The control box of a press hangs beside its swinging arm. Design what joins them.

Distances "out" are from the faces of two bosses on the arm, "ahead" from the box's rear wall.

- Bosses: M6 threads, 20 and 66 mm ahead, 27 mm below the box's underside.
- Box: a 2 mm aluminium floor that starts 10 mm out. M4 screws come down through it 24 mm out (22 and 74 mm ahead) and 52 mm out (24.2 and 71.8 mm ahead).
- The outer pair also holds a solid-state relay, which gives off about 10 W and needs a path for its heat into the arm.
- Other screw heads stand under the floor from 100 mm out.
- Load: the box, and a hand that leans on its far side with 100 N, 162 mm out.

400 a year; a dry workshop, close to a hot platen.

Two faces at right angles have to be joined, and heat has to cross from one to the other. An angle folded from 4 mm 5052 aluminium does both. It is laser cut and tumbled, and left bare, so that no coat of its own holds back the heat.

The upright flange lies on the bosses, with two 6.6 mm holes, and is 41 mm high overall. The shelf runs 68 mm out under the box, past the relay's screws and well short of the other screw heads. It is 86 mm long, which takes in both pairs of screws.

The four M4 threads are cut in the shelf itself. The relay's screws thus pull relay, box floor and shelf together, and no loose nuts are needed below.

The leaning hand bends the angle most at the fold: 100 N × 162 mm / 229 mm³ = 71 MPa, under half the sheet's yield. The inside radius there is 5 mm, so that 4 mm sheet folds without cracking.

CAD program (OpenSCAD, mm):

```openscad
// Box bracket, upside down: z runs down from the box's underside.
//
// x runs towards the arm, whose boss faces lie at x = 86, so "out" is 86 - x.
// y = 0 is the box's rear wall, and "ahead" is -y.

$fn = 96;
eps = 0.01;

MOUNT_X = 48;
MOUNTS = [[-215, 84], [-261, 84]];  // bosses for the control box
SHELL_AT = [134, -325, 166];
CASE_AT = [SHELL_AT[0], -195, 111];
RELAY_AT = [-34, -48];
RELAY_PITCH = 47.6;
CASE_SCREWS = [[-62, -22], [-62, -74]];
RELAY_SCREWS = [for (s = [-1, 1]) [RELAY_AT[0], RELAY_AT[1] + s * RELAY_PITCH / 2]];
BRACKET_T = 4;
BRACKET_R = 5;
BRACKET_L = 86;
BRACKET_END = -18;
BRACKET_DROP = 41;
CORNER_R = 5;

face = CASE_AT[0] - MOUNT_X;
bend = BRACKET_T + BRACKET_R;
root = face - bend;

function arc(c, r, from, to, n = 24) =
    [for (i = [0:n]) let (a = from + (to - from) * i / n) c + r * [cos(a), sin(a)]];

// The folded section, drawn from the side
module section() {
    polygon(concat(
        [[-BRACKET_END - eps, 0]],
        arc([root, bend], bend, -90, 0),
        [[face, BRACKET_DROP], [face - BRACKET_T, BRACKET_DROP]],
        arc([root, bend], BRACKET_R, 0, -90),
        [[-BRACKET_END - eps, BRACKET_T]]
    ));
}

// The outline from above, with the corners of the free end rounded
module outline() {
    hull() {
        for (y = [-CORNER_R, CORNER_R - BRACKET_L])
            translate([-BRACKET_END + CORNER_R, y]) circle(r = CORNER_R);
        translate([root, -BRACKET_L]) square([bend + eps, BRACKET_L]);
    }
}

module bracket() {
    difference() {
        // The section, run along the bracket
        intersection() {
            translate([0, eps, 0])
                rotate([90, 0, 0])
                    linear_extrude(BRACKET_L + 2 * eps) section();
            translate([0, 0, -eps])
                linear_extrude(BRACKET_DROP + 2 * eps) outline();
        }

        // Screw holes for the case and the relay
        for (p = concat(CASE_SCREWS, RELAY_SCREWS))
            translate([-p[0], p[1], -eps])
                cylinder(d = 4, h = BRACKET_T + 2 * eps);

        // Mounting holes in the flange
        for (p = MOUNTS)
            translate([face - BRACKET_T - eps, p[0] - CASE_AT[1], CASE_AT[2] - p[1]])
                rotate([0, 90, 0])
                    cylinder(d = 6.6, h = BRACKET_T + 2 * eps);
    }
}

bracket();
```
